Please close the outer end of a survey drone's port wing. Coordinates are from the aircraft's centre line and the wing's chord plane: x to port, y aft, z up, mm.

The wing's 0.3 mm skins end at x 1180. There the section runs from y 7 to 136, is 12.5 per cent thick with 2 per cent camber, and has a trailing edge 1.4 thick. The foam core inside stops at x 1168. A carbon tube, 8 mm outside and 6 inside, lies at y 62, z 3 and sticks out to x 1196. Half the span may not exceed 1400.

Air loads are only a few newtons. The real load is a hand: people lift the wing here with up to 50 N at x 1240. The tip must shed rain and be as light as it can, since it sits at the end of a long lever. Quantity: 150 a year.

A hand's 50 N acts 72 mm outboard of the core's end and gives 3.6 N m there. The thin skins should not carry that, so the tip has a socket for the tube: 8.2 mm wide and 28.5 mm deep, in a solid land. The tube then sees 3,600 / 34.4 = 105 MPa at the socket's mouth, which carbon takes easily.

The cap curves in two directions and has a socket and a hollow inside, so it is sintered in PA12 and painted. It runs to x = 1250, where the chord has shrunk to 31 mm and the section has risen 22 mm.

A spigot 12 mm long fills the space between core and skin edge. It lies 0.48 mm inside the outer surface: 0.3 for the skin and 0.18 for glue. Its wall is 0.9 mm. Beyond the seam the walls are mostly 1.2 to 1.8 mm thick, measured in the plane of the section; the trailing edge and the last 12 mm of span are solid. The exception is near x = 1192, where the hollow rises in a straight line but the outside sags about 0.8 mm below it: that leaves 1.6 - 0.8 = about 0.8 mm on top, about the least that sinters soundly, and 2.4 mm below. Square to the swept leading edge the wall is thinner: 0.9 mm at x = 1225. A hollow that ran on to x = 1240 would leave only about 0.5 mm there, which is too thin to sinter soundly where a hand lifts. So the hollow is cut off at x = 1238. There the leading edge, which bows forward between the given sections, lies 2.1 mm ahead of the hollow and is swept 62 degrees, which leaves 2.1 x cos 62° = about 1 mm.

The model, in build123d:

```python
"""Port wing tip."""

import math
from functools import cache
from build123d import *

SPAN = 2500
SKIN = 0.3
BOND = 0.18
SLIP = 0.2  # play of a bonded tube or tab in its hole
EDGE = 1.4  # thickness of every trailing edge
CUTTER_R = 2  # corner radius of a window
WING_NOSES = ((108, -176), (432, -145), (885, -72), (1180, 7))  # x and y along the leading edge
WING_TE, WING_THICK, CAMBER = 136, 0.125, 0.02
TIP_X = WING_NOSES[-1][0]
TIP_ROWS = ((1205, 20, 137, 2), (1225, 37, 137, 8), (1240, 60, 133, 15), (SPAN / 2, 89, 120, 22))  # x, nose, tail, rise
TIP_SPIGOT, TIP_WALLS = 12, (1.8, 1.4, 1.2)
TIP_HOLLOW_END = 1238  # further out, too thin a wall would be left square to the swept leading edge
TIP_SPAR_AT = (62, 3)
TIP_SPAR = (8, 6)
TIP_SPAR_X = (900, 1196)
RIB_END = WING_TE - 15
FAR = 2000


def spline(points, ways=None):
    """A curve through points at even steps, so that the sections of a loft match point for point."""
    return Edge.make_spline(points, ways, parameters=list(range(len(points))), scale=False)


def box(x0, x1, y0, y1, z0, z1):
    return Solid.make_box(abs(x1 - x0), abs(y1 - y0), abs(z1 - z0), Plane((min(x0, x1), min(y0, y1), min(z0, z1))))


def rod(d, a, b):
    """A cylinder from point a to point b."""
    way = Vector(b) - Vector(a)
    return Solid.make_cylinder(d / 2, way.length, Plane(a, z_dir=way))


def foil_point(chord, thick, camber, s):
    """NACA four-figure section: distance from the nose, and height. s runs from -1 (tail, below) through 0 (nose) to 1."""
    u, r = s * s, abs(s)
    half = 5 * thick * chord * (0.2969 * r - 0.126 * u - 0.3516 * u ** 2 + 0.2843 * u ** 3 - 0.1036 * u ** 4) + EDGE / 2 * u
    return chord * u, 4 * camber * chord * u * (1 - u) + math.copysign(half, s)


def foil_face(foil, inset=0.0):
    """The section (nose, chord, thickness, camber), inset square to its outline, for a sketch on a YZ plane."""
    nose, *form = foil

    def at(s):
        (y, z), (ya, za), (yb, zb) = (foil_point(*form, s + d) for d in (0, -1e-5, 1e-5))
        run = math.hypot(yb - ya, zb - za)
        return Vector(nose + y + inset * (zb - za) / run, z - inset * (yb - ya) / run)
    end = 1.0
    while foil_point(*form, end)[1] - foil_point(*form, -end)[1] < 2 * inset + 0.3:
        end -= 0.0001
    points = [at(end * k / 14) for k in range(14, -15, -1)]
    return Face(Wire([spline(points), Edge.make_line(points[-1], points[0])]))


def foil_wire(x, foil, inset=0.0, rise=0.0):
    return (Plane((x, 0, rise), (0, 1, 0), (1, 0, 0)) * foil_face(foil, inset)).outer_wire()


def wing_foil(x):
    """The wing's section at x; the leading edge is the cubic through its four points."""
    nose = sum(y * math.prod((x - b) / (a - b) for b, _ in WING_NOSES if b != a) for a, y in WING_NOSES)
    return nose, WING_TE - nose, WING_THICK, CAMBER


def window(x0, x1, y0, y1, r=CUTTER_R):
    """A rectangle with round corners."""
    with BuildSketch() as sketch:
        with Locations(((x0 + x1) / 2, (y0 + y1) / 2)):
            RectangleRounded(abs(x1 - x0), abs(y1 - y0), r)
    return sketch.sketch


@cache
def make_port_wing_tip():
    """An upturned cap on a spigot, with a socket for the tip spar; its double curve can't be drawn with the skins"""
    rows = [(TIP_X, wing_foil(TIP_X), 0)] + [(x, (nose, tail - nose, WING_THICK, CAMBER), rise) for x, nose, tail, rise in TIP_ROWS]
    spigot = [foil_wire(x, rows[0][1], SKIN + BOND + 0.9) for x in (TIP_X - TIP_SPIGOT - 1, TIP_X + 1)]
    land = TIP_SPAR[0] / 2 + 1.5
    with BuildPart() as tip:
        add(Solid.make_loft([foil_wire(x, foil, rise=rise) for x, foil, rise in rows]))
        with BuildSketch(Plane.YZ.offset(TIP_X)):
            add(foil_face(rows[0][1], SKIN + BOND))
            add(window(RIB_END, FAR, -50, 50), mode=Mode.SUBTRACT)
        extrude(amount=-TIP_SPIGOT)
        with BuildPart(mode=Mode.SUBTRACT):
            add(Solid.make_loft(spigot + [foil_wire(x, foil, wall, rise) for (x, foil, rise), wall in zip(rows[1:], TIP_WALLS)], ruled=True))
            add(box(0, FAR, RIB_END - 6, FAR, -50, 50), mode=Mode.SUBTRACT)
            add(box(TIP_HOLLOW_END, FAR, -FAR, FAR, -50, 50), mode=Mode.SUBTRACT)
            add(box(0, TIP_SPAR_X[1] + 2, TIP_SPAR_AT[0] - land, TIP_SPAR_AT[0] + land, -50, 50), mode=Mode.SUBTRACT)
        add(rod(TIP_SPAR[0] + SLIP, (0, *TIP_SPAR_AT), (TIP_SPAR_X[1] + 0.5, *TIP_SPAR_AT)), mode=Mode.SUBTRACT)
    return tip.part


result = make_port_wing_tip()
```
